Each pivot of a robot's levelling links has two taper roller bearings in an eye 112 mm across. Design the cover for the eye's open end. Depths are measured inward from the eye's outer face.

- The bore is 67.97 mm. The outer bearing cup, 68 mm across, ends at 15 mm depth and must be held there against 1 kN of side load.
- The bearing's cage needs free room 65 mm across for 5 mm in front of the cup.
- A steel disc on the pin's end, 52 mm across, turns between 10.5 and 0.5 mm depth. It must not be touched.
- Four M5 threads, 13 deep, on an 82 mm circle.
- Keep dust out and grease in.
- 800 a year.

One turned piece both shuts the eye and backs the bearing cup. Loads are small, so I use 6061-T6, turned from a slice of bar, drilled, tumbled, and painted only where it shows once fitted. The spigot is masked: a 0.05 mm coat would bring it to 68.03 mm, too big for the bore.

A spigot 67.93 across reaches 15 mm into the bore and stops on the cup. Its slip fit also closes the path for dust. The end is hollowed to 65 for 5 mm, which frees the cage and leaves a 1.5 mm rim. After chamfers, 0.9 mm of it bears on the cup, and at 1 kN sees about 5 MPa.

Further in, the hollow is 60 across and ends 0.5 mm beyond the eye's face. The turning disc then has 4 mm round it and 1 mm in front.

The flange is 96 across and 6 thick, with four 5.5 mm holes. It stays inside the eye's rim, and 5.5 mm of solid metal closes the middle.

The model, in OpenSCAD:

```openscad
// Link cap.

$fn = 192;
eps = 0.01;

SLIP = 0.04;  // comes off a spigot
NIP = 0.03;  // comes off a bore, under a large bearing's ring
CLEARANCE = 5.5;  // M5

ROLLER_OUT = 68;
CUP_WIDE = 14.5;
EYE_WIDE = 62;
CAGE_ROOM = [65, 5];  // diameter, depth: kept free in front of each cup
CUP_AT = 12;
SPACER = 6;
CAP = 96;
CAP_THICK = 6;
CAP_PCD = 82;
CAP_BORE = 60;
CAP_LEAD = 0.5;  // lead-in chamfers
CAP_SPIGOT = EYE_WIDE - CUP_AT - 2 * CUP_WIDE - SPACER;

module ring(count, d, start = 0) {
    for (k = [0 : count - 1])
        rotate([0, 0, start + 360 * k / count])
            translate([d / 2, 0, 0])
                children();
}

module cap_outside() {
    spigot = (ROLLER_OUT - NIP - SLIP) / 2;
    rim = CAP / 2;

    rotate_extrude()
        polygon([
            [0, -CAP_SPIGOT],
            [spigot - CAP_LEAD, -CAP_SPIGOT],
            [spigot, -CAP_SPIGOT + CAP_LEAD],
            [spigot, 0],
            [rim - CAP_LEAD, 0],
            [rim, CAP_LEAD],
            [rim, CAP_THICK - CAP_LEAD],
            [rim - CAP_LEAD, CAP_THICK],
            [0, CAP_THICK]
        ]);
}

// A flat-bottomed recess from the spigot's end
module cap_recess(d, deep) {
    translate([0, 0, -CAP_SPIGOT - eps])
        cylinder(d = d, h = deep + eps);
}

difference() {
    cap_outside();

    cap_recess(CAGE_ROOM[0], CAGE_ROOM[1]);
    cap_recess(CAP_BORE, CAP_SPIGOT + 0.5);

    ring(4, CAP_PCD, 45)
        translate([0, 0, -eps])
            cylinder(d = CLEARANCE, h = CAP_THICK + 2 * eps);
}
```
